Below the lift beam of a gantry loader hangs a frame with three gripping heads. Two short struts, 1,440 mm apart, connect them, and this is the strut. Its top meets the underside of the lift beam, which is 177.8 wide over 12.7 mm corner radii. Its bottom stands on a 230 mm square foot, 230.8 mm lower, which is bolted to the frame with four M16 bolts on a 180 mm square; a spanner must get at their heads from above. The frame, heads and clay weigh about 1,300 kg. When the carriage brakes across, they also pull sideways with 2.4 kN, some 800 mm below the strut's top. Twelve a year.

Weight alone asks for little: 1,300 kg on two struts is 6.4 kN each. Sideways braking bends them, and may come with twist from the outer heads, so a square closed tube fits.

S235 tube of 127 x 127 x 6.35 has a modulus of 112,000 mm³. Half of 2.4 kN at 0.8 m is 0.96 kN m, which makes 9 N/mm², plus 2 from the weight. Access and welding set the size. The tube leaves 12.7 mm of flat lift beam on each side for the weld, and its walls stand 26.5 mm inside the bolts' lines, so a 24 mm bolt head turns freely.

It is sawn square to 230.8 mm. A 7 mm hole halfway up vents it during welding.

The part in CadQuery (millimetres):

```python
"""Drop tube."""

import cadquery as cq

T6 = 6.35
T16 = 15.88
VENT = 7  # hole in each tube that welding closes
LIFT_BEAM = (177.8, 152.4)
LIFT_TOP = 3520
DROP = 127
FRAME_TOP = 3105


def drill(body, diameter, depth, way, points):
    """Holes from each point along the way, in the piece being built."""
    for point in points:
        plane = cq.Plane(origin=point, normal=way)
        body = body.cut(cq.Workplane(plane).circle(diameter / 2).extrude(depth))
    return body


width = DROP
height = DROP
wall = T6
length = LIFT_TOP - LIFT_BEAM[1] - FRAME_TOP - 2 * T16
vent = True

bore = (
    cq.Workplane("XY")
    .rect(width - 2 * wall, height - 2 * wall)
    .extrude(length)
    .edges("|Z")
    .fillet(wall)
)
part = (
    cq.Workplane("XY")
    .rect(width, height)
    .extrude(length)
    .edges("|Z")
    .fillet(2 * wall)
    .cut(bore)
)
if vent:
    part = drill(part, VENT, wall, (1, 0, 0), [(-width / 2, 0, length / 2)])

result = part
```
